- Middle pole of a subsea holding magnet. It gathers the flux of the magnet rows on both its sides and leads it down into the steel being gripped.
- Datum: the gripped steel at z = 0, mid-length at y = 0.
- Each row delivers about 3 mWb. The face should work near 1.6 T.
- M5 tie rods cross it at z = 14.5 and y = 0, ±50.5 and ±101.
- End blocks stand at y = ±128. From each, a 6 mm pin reaches in to y = ±116 at z = 21.5 and carries up to 3 kN of downward pull.
- Roof underside at z = 31.5, with M10 bolts at y = ±65 reaching 15.5 mm below it. They hold the core during potting.
- The face is bare in seawater and rinsed after use.
- Needed: 120 a year.

Two rows bring 6 mWb. Over a length of 254 mm, which leaves 1 mm to each end block, 1.6 T asks for 6 / (1.6 x 0.254) = 14.8 mm of thickness. I take 15 mm flat bar.

The steel has to be magnetic and still resist some seawater, so it is stainless steel 430. It will rust if it isn't rinsed and dried. The bar is sawn, drilled and ground; it stands 31.5 mm high, so its back meets the roof while its face meets the steel.

The pin holes are 6.4 mm, with play that the resin fills, and 12 mm deep for the 11 mm of pin that enters. They leave 4.3 mm of wall at each side and 6.8 mm above, where the pin bears. Five 5.5 mm holes pass the tie rods. Two blind M10 holes in the back are threaded 18 mm deep, so the bolts don't bottom.

CAD program (CadQuery, mm):

```python
"""Centre pole. The two M10 bolts hold the core in place by this pole while it is pinned and potted."""

import math
import cadquery as cq

MODULE_H = 34
HOUSING_T = 2.5
CORE_BOLT_Y = 65
CORE_BOLT_D = 10
CORE_TAP_DEPTH, CORE_DRILL_DEPTH = 18, 21
CORE_PIN_Z = 21.5
CORE_PIN_HOLE, CORE_PIN_DEPTH = 6.4, 12  # in the poles; the resin fills the play
POLE_L = 254
CENTRE_POLE_H = MODULE_H - HOUSING_T  # the M10 bolts draw it up against the roof
INNER_POLE_T = 15
MAGNETS_IN_ROW, MAGNET_PITCH = 5, 50.5
TIE_HOLE = 5.5
TIE_Z = 14.5  # leaves 4 of resin between the magnets and the sea
TIE_YS = [(k - (MAGNETS_IN_ROW - 1) / 2) * MAGNET_PITCH for k in range(MAGNETS_IN_ROW)]
LEAD_IN = 0.5
TAP_DRILL = {5: 4.2, 6: 5, 8: 6.8, 10: 8.5, 12: 10.2, 20: 17.5}


def tan(angle):
    return math.tan(math.radians(angle))


def drilled(diameter, depth):
    """The room that a twist drill leaves below Z = 0."""
    return (
        cq.Workplane("XZ")
        .polyline([(0, 0), (0, -depth - diameter / 2 / tan(59)), (diameter / 2, -depth), (diameter / 2, 0)])
        .close()
        .revolve(360, (0, 0), (0, 1))
    )


def tapped(diameter, thread_depth, drill_depth):
    """The room of a blind tapped hole below Z = 0."""
    thread = cq.Workplane("XY").circle(diameter / 2).extrude(-thread_depth)
    return drilled(TAP_DRILL[diameter], drill_depth).union(thread)


def pole_bar(thickness, height, hole):
    """The tie rods come in from -X."""
    return (
        cq.Workplane("XY")
        .box(thickness, POLE_L, height, centered=(True, True, False))
        .copyWorkplane(cq.Workplane("YZ", origin=(thickness / 2, 0, 0)))
        .pushPoints([(y, TIE_Z) for y in TIE_YS])
        .hole(hole)
        .faces("<X")
        .edges("%CIRCLE")
        .chamfer(LEAD_IN)
    )


def thick_pole(height):
    pole = pole_bar(INNER_POLE_T, height, TIE_HOLE)
    for end in (-1, 1):
        pin_hole = drilled(CORE_PIN_HOLE, CORE_PIN_DEPTH).rotate((0, 0, 0), (1, 0, 0), -end * 90)
        pole = pole.cut(pin_hole.translate((0, end * POLE_L / 2, CORE_PIN_Z)))
    return pole


pole = thick_pole(CENTRE_POLE_H)
for y in (-CORE_BOLT_Y, CORE_BOLT_Y):
    pole = pole.cut(tapped(CORE_BOLT_D, CORE_TAP_DEPTH, CORE_DRILL_DEPTH).translate((0, y, CENTRE_POLE_H)))

result = pole
```
